Six gripper fingers in a spindle shaft must stay 60 degrees apart while they rock by about 7 degrees, and the part that spaces them has to come out from the front with them. It rests on a step in the shaft, with a 22 mm bore ahead of the step and a hexagon of 17 mm across flats behind it. The fingers' heels are 6 mm wide and end 7 mm ahead of the step, a 13 mm shank slides through the middle, and a bush comes to within 2.5 mm behind the step; the heels bear on the shaft, so this part carries no clamping force, but cleaning air must get through it. 300 a year.

With no clamping force to carry, the spacer only has to guide, so plain turned 42CrMo4 with milled slots and flats will do.

The body is 21.84 mm across, an easy slip fit in the shaft, and 11 mm long. Six slots in its front, 6.3 mm wide and 5 mm deep, take the heels with 0.3 mm of side play. Their floors lie 1 mm behind the heels, which leaves room to rock. The teeth between the slots are wedges, about 5 mm wide at the outside and 0.8 mm at the bore.

A hexagonal tail, 16.9 mm across flats, enters the shaft's hexagon and stops the spacer turning. It is 2 mm long, so the bush stays 0.5 mm clear. The 14 mm bore leaves a 0.5 mm ring round the shank for the air.

The model, in CadQuery:

```python
"""Finger spacer. Lies loose behind the fingers' heels, and comes out with them.

Its front lies on z = 0 and z points to the rear; the face at z = 11 rests on the step in the shaft.
"""

from math import cos, pi
import cadquery as cq

EDGE = 0.2  # chamfer on turned edges
LOOSE = 0.16

CONE_SHANK = 13
FINGERS = 6
SPACER_D = 22
SPACER_L = 11
SPACER_SLOT = (6.3, 5)
SPACER_TAIL = 2
KEY, KEY_CORNERS, KEY_PLAY = 17, 18, 0.1  # the shaft's hexagon across flats, the tail across its corners, and the play between their flats


spacer = (
    cq.Workplane("XY")
    .circle((SPACER_D - LOOSE) / 2)
    .extrude(SPACER_L)
    .faces(">Z")
    .chamfer(EDGE)
    .faces(">Z")
    .workplane()
    .circle(KEY_CORNERS / 2)
    .extrude(SPACER_TAIL)
    .faces(">Z")
    .workplane()
    .hole(CONE_SHANK + 1)
    .faces("<Z or >Z")
    .chamfer(EDGE)
)

slots = (
    cq.Workplane("XY")
    .polarArray(SPACER_D / 2, 0, 360, FINGERS)
    .box(SPACER_D, SPACER_SLOT[0], 2 * SPACER_SLOT[1])
)

key_flats = (
    cq.Workplane("XY", origin=(0, 0, SPACER_L))
    .circle(KEY)
    .polygon(6, (KEY - KEY_PLAY) / cos(pi / 6))
    .extrude(SPACER_TAIL)
)

result = spacer.cut(slots).cut(key_flats)
```
